This part joins a lift motor to the front end of a tubular boom on a drone.

- Datum: boom axis, directly under the motor's axis.
- Boom: Ø40 outside, 38.4 mm bore, beginning 45 mm behind the datum. A Ø4 cross pin may be used.
- Motor: upright, Ø78, four M4 threads on a 30 mm circle in its base. It should sit low, to keep the frontal area small.
- A Ø16 plug hangs under the motor, 18 mm ahead of its axis. It mates with a socket on a plate below, and the two need 23 mm between motor base and plate.
- That plate carries the speed controller and must come off for service.
- Two Ø4.4 supply cables and one thin lead arrive through the boom.
- Loads: 107 N of thrust, 3.3 N m of torque; vibration and rain.
- 120 a year.

A saddle on top of the boom would raise the motor and leave its plug outside. I put the mount in line with the boom instead. It is turned from 7075-T6 bar as a Ø45 barrel with a Ø38.3 spigot, 30 mm long, that is bonded and cross-pinned in the tube.

Milled flats 11 mm above and 12 mm below the axis give the 23 mm that the plug and socket need. The motor's base then lies 9 mm lower than the boom's top.

A pocket from below houses plug and cables, and a Ø13 passage leads into the hollow spigot. The pocket leaves a 4 mm roof, through which the motor's screws go up from inside. Four M3 threads in the underside hold the plate.

Strength is not the limit. Thrust bends the spigot's root by 107 × 45 = 4.8 N m, or about 2 MPa. The walls are set by the threads and by what can be milled cleanly.

CAD program (CadQuery, mm):

```python
"""Front motor mount."""

import cadquery as cq

SIDES = (1, -1)  # port, starboard
MOUNT_D, MOUNT_HALF, MOUNT_GAP, MOUNT_TOP, MOUNT_BOTTOM = 45, 45, 41, 11, -12
SPIGOT_D, SPIGOT_BORE, SPIGOT_L, PASSAGE_D = 38.3, 34, 30, 13
POCKET, POCKET_NECK, POCKET_R, POCKET_ROOF = (34, 50), (20, 78), 4, 7
PHASE_PLUG = (16, 13)
PHASE_Y = -18
PIN_Y, PIN_D = MOUNT_HALF + SPIGOT_L / 2, 4
PLATE_SCREWS = [(s * 14.5, t * 33) for s in SIDES for t in SIDES]
MOTOR_PCD = 30


def tapped(body, d, pitch, depth, plane, points):
    """Blind threads that run into the body from the plane, and the drilled holes beyond them."""
    return (
        body.copyWorkplane(cq.Workplane(plane))
        .pushPoints(points)
        .cboreHole(round(d - pitch, 1), d, depth, depth + 3 * pitch)
    )


def wiring_pocket():
    height = POCKET_ROOF - MOUNT_BOTTOM
    base = cq.Workplane("XY", origin=(0, 0, MOUNT_BOTTOM))
    return (
        base.rect(*POCKET).extrude(height)
        .union(base.rect(*POCKET_NECK).extrude(height))
        .edges("|Z").fillet(POCKET_R - 0.8)
    )


PLATE_THREAD = 8

# Round body and spigot
r, end = SPIGOT_D / 2, MOUNT_HALF + SPIGOT_L
mount = (
    cq.Workplane("XY")
    .polyline([
        (0, -MOUNT_GAP),
        (MOUNT_D / 2, -MOUNT_GAP),
        (MOUNT_D / 2, MOUNT_HALF),
        (r, MOUNT_HALF),
        (r, end - 0.8),
        (r - 0.8, end),
        (SPIGOT_BORE / 2, end),
        (SPIGOT_BORE / 2, MOUNT_HALF),
        (0, MOUNT_HALF),
    ])
    .close()
    .revolve(360, (0, 0, 0), (0, 1, 0))
)

# Wiring passage and spigot pin
passage = (
    cq.Workplane("XZ", origin=(0, MOUNT_HALF, 0))
    .circle(PASSAGE_D / 2)
    .extrude(MOUNT_HALF - (POCKET_NECK[1] / 2 - POCKET_R))
)
pin = cq.Workplane("YZ").center(PIN_Y, 0).circle((PIN_D + 0.1) / 2).extrude(MOUNT_D, both=True)
mount = mount.cut(passage).cut(pin)

# Flats above and below
for low, high in ((MOUNT_TOP, MOUNT_D), (-MOUNT_D, MOUNT_BOTTOM)):
    flat = cq.Workplane("XY", origin=(0, 0, low)).box(
        2 * MOUNT_D, 2 * MOUNT_GAP, high - low, centered=(True, True, False)
    )
    mount = mount.cut(flat)

mount = mount.cut(wiring_pocket())

# Motor screws and phase plug
top = cq.Workplane("XY", origin=(0, 0, MOUNT_TOP))
motor_screws = top.polarArray(MOTOR_PCD / 2, 45, 360, 4).circle(2.25).extrude(POCKET_ROOF - MOUNT_TOP)
phase_hole = top.center(0, PHASE_Y).circle(PHASE_PLUG[0] / 2 + 0.5).extrude(POCKET_ROOF - MOUNT_TOP)
mount = mount.cut(motor_screws).cut(phase_hole)

# Plate screws, from below
underside = cq.Plane(origin=(0, 0, MOUNT_BOTTOM), xDir=(1, 0, 0), normal=(0, 0, -1))
mount = tapped(mount, 3, 0.5, PLATE_THREAD, underside, PLATE_SCREWS)

result = mount
```
